We need a part that locks a drone's folding arm both spread and folded by 45 degrees, and stops it at the folded end. It rides on the underside of the arm's flat ear, 17.5 mm below the arm's axis, which has M4 threads at x = 7.5, y = -22 and -31 mm; the datum is where the arm's axis meets the hinge face. The arm folds toward +y about an upright pin at x = 0, y = 26.

On the fixed half, a sprung plunger pin of 4.96 mm stands at x = -8, y = -27 and reaches 3.5 mm past the ear's face. The fixed half's rear face at x = -20, from y = -7 upward, may serve as the stop; its farthest corner lies 40 mm from the hinge pin. Farther back, the fixed half's block and the frame's plate begin at x = -50. A 50 N shove may come at the motor, 488 mm from the pin. It works outdoors, and 400 are made a year.

The shove reaches the plunger as 50 x 488 / 53.6 = 455 N. In 3.04 mm sheet that is 455 / (5 x 3.04) = 30 MPa, and stainless 304 is harder than aluminium at the hole's edge and doesn't rust. Laser cutting gives the outline.

The body is a curved band from 43 to 62 mm radius about the pin, so it sweeps clear of the fixed half's corner. A hook at its far end meets the rear face at 45 degrees. The back is cut straight at x = -49, which leaves 1 mm to the block and the frame's plate.

A shove that presses the folded arm further in lands on the hook, 29 to 33 mm from the pin. If the hook stops the arm slightly early, only its tip bears, at 29 mm: 50 x 488 / 29 = 841 N. With a lever of 12.3 mm it bends the hook's neck, 8.3 mm wide, by 841 x 12.3 / (3.04 x 8.3² / 6) = 296 MPa, and the pull along the neck adds 24 MPa. Soft 304 yields from 205 MPa and would give way under these 320 MPa, so the sheet must be ordered quarter-hard, which yields from about 515 MPa.

The flight hole is reamed to 5 mm; its 0.04 mm of play on the plunger adds 0.4 mm at the motor. The folded hole is drilled to 6 mm, so the plunger still drops in if the hook stops the arm slightly early or late.

The 4.5 mm screw holes let the plate be set with the plunger home. Two 3 mm dowels, drilled through with the ear after that, stop a tug on the folded arm from turning it.

The part in CadQuery (millimetres):

```python
"""Lock quadrant. The plunger drops into one hole with the arm spread and into the other with it folded; there the hook meets the fixed half's rear face.
Its screws are tightened with the hinge shut and the plunger home, which takes up the scatter of both halves, and the lock is tried folded too.
It is then drilled through with the arm's ear and dowelled, so that a pull on the folded arm cannot turn it.
x and y count from the brief's datum; z = 0 is the plate's lower face, and its upper face lies against the ear."""

from math import cos, radians, sin, sqrt, tan
import cadquery as cq

THICK_SHEET = 3.04
CLEAR = {3: 3.4, 4: 4.5, 5: 5.5}
HINGE_Y = 26
FOLD = 45                                     # degrees from spread to folded
LOCK_X = -8
LOCK_Y = -27
LOCK_D = 5
PARK_D = 6                                    # the hole that locks the folded arm is wide, so the plunger drops in wherever the hook stops it
QUADRANT_R, QUADRANT_X, QUADRANT_T, QUADRANT_CORNER = (43, 62), (-49, 15), THICK_SHEET, 3
QUADRANT_SCREWS = [(7.5, -22), (7.5, -31)]
HOOK_W = 11
HOOK_Y = 0
QUADRANT_PINS = [(3.5, -26.5), (11.5, -26.5)]
QUADRANT_PIN_D = 3
QUADRANT_PIN_PRESS = 0.02
QUADRANT_PIN_HOLE = QUADRANT_PIN_D - QUADRANT_PIN_PRESS
ROOT_HEAD = 20


def before_folding(x, y):
    """Where the point of the folding half lies that comes to (x, y) when the arm is folded."""
    c, s = cos(radians(FOLD)), sin(radians(FOLD))
    return x * c + (y - HINGE_Y) * s, (y - HINGE_Y) * c - x * s + HINGE_Y


def on_arc(radius, x):
    """The point at x on the lower half of a circle about the hinge."""
    return x, HINGE_Y - sqrt(radius**2 - x**2)


LOCK_HOLE, PARK_HOLE = (LOCK_X, LOCK_Y), before_folding(LOCK_X, LOCK_Y)

(inner, outer), (back, end) = QUADRANT_R, QUADRANT_X
throat = before_folding(*on_arc(inner, -ROOT_HEAD))
nose, crown = before_folding(-ROOT_HEAD, HOOK_Y), before_folding(-ROOT_HEAD - HOOK_W, HOOK_Y)
shoulder, heel = (back, crown[1] + (back - crown[0]) / tan(radians(FOLD))), on_arc(outer, back)

result = (
    cq.Workplane("XY")
    .moveTo(0, HINGE_Y - inner)
    .lineTo(end, HINGE_Y - inner)
    .lineTo(end, HINGE_Y - outer)
    .lineTo(0, HINGE_Y - outer)
    .threePointArc(on_arc(outer, back / 2), heel)
    .lineTo(*shoulder)
    .lineTo(*crown)
    .lineTo(*nose)
    .lineTo(*throat)
    .threePointArc(on_arc(inner, throat[0] / 2), (0, HINGE_Y - inner))
    .close()
    .extrude(QUADRANT_T)
    .edges("|Z")
    .filter(lambda e: abs(e.Center().x) > 1)
    .fillet(QUADRANT_CORNER)
    .faces(">Z")
    .workplane(origin=(0, 0, 0))
    .pushPoints(QUADRANT_SCREWS)
    .hole(CLEAR[4])
    .pushPoints([LOCK_HOLE])
    .hole(LOCK_D)
    .pushPoints([PARK_HOLE])
    .hole(PARK_D)
    .pushPoints(QUADRANT_PINS)
    .hole(QUADRANT_PIN_HOLE)
)
```
